We need something to hold down the deck of a portable record player. The deck is a 4 mm board that lies 53 mm above the floor inside a wooden case. It is fixed by one countersunk 3 x 25 mm wood screw in each corner, driven from above, with its axis 9 mm from both walls. Your part stands in that corner, on the floor and against the two walls, which meet at 90°, and it also stiffens the corner.

Take the loaded deck as 1 kg, snatched at three times its weight when the case is turned over: about 7.4 N of pull per screw. The deck comes out for repairs, so the screw must hold again afterwards. The case lives in dry rooms. Four per player, 200,000 a year.

The screw passes 4 mm of deck and has 21 mm left for this part. A plain pine block does the job: 18 x 18 mm, so that the screw axis 9 mm from each wall falls in its middle, and 53 mm long to carry the deck's underside.

It is sawn from planed strip with the grain lengthwise, so one crosscut makes a block. The screw then runs into end grain, which holds less than side grain. The 21 mm of screw in the wood makes up for that at a load of only 7.4 N.

The pilot is 2.1 mm across and 23 mm deep, 2 mm deeper than the screw's point. Both ends are drilled alike, so nobody has to look which way up the block goes. The two holes leave 7 mm of solid wood between them. Two full side faces and the foot take the glue.

The part in OpenSCAD (millimetres):

```openscad
// Corner block. The origin is in the middle of its top, where the deck lies; its foot is on the floor, at z = -53.

$fn = 96;

BASE_H = 62.5;
SKIN = 0.5; // leatherette
TURN_IN = 5; // its reach down the inside
PANEL = 4;
PILOT = 2.1;
BLOCK = 18;
BLOCK_H = BASE_H - TURN_IN - SKIN - PANEL;
BLOCK_PILOT = 23;

eps = 0.01;

difference() {
    translate([-BLOCK / 2, -BLOCK / 2, -BLOCK_H])
        cube([BLOCK, BLOCK, BLOCK_H]);

    // it goes in either way up
    translate([0, 0, -BLOCK_PILOT])
        cylinder(d = PILOT, h = BLOCK_PILOT + eps);
    translate([0, 0, -BLOCK_H - eps])
        cylinder(d = PILOT, h = BLOCK_PILOT + eps);
}
```
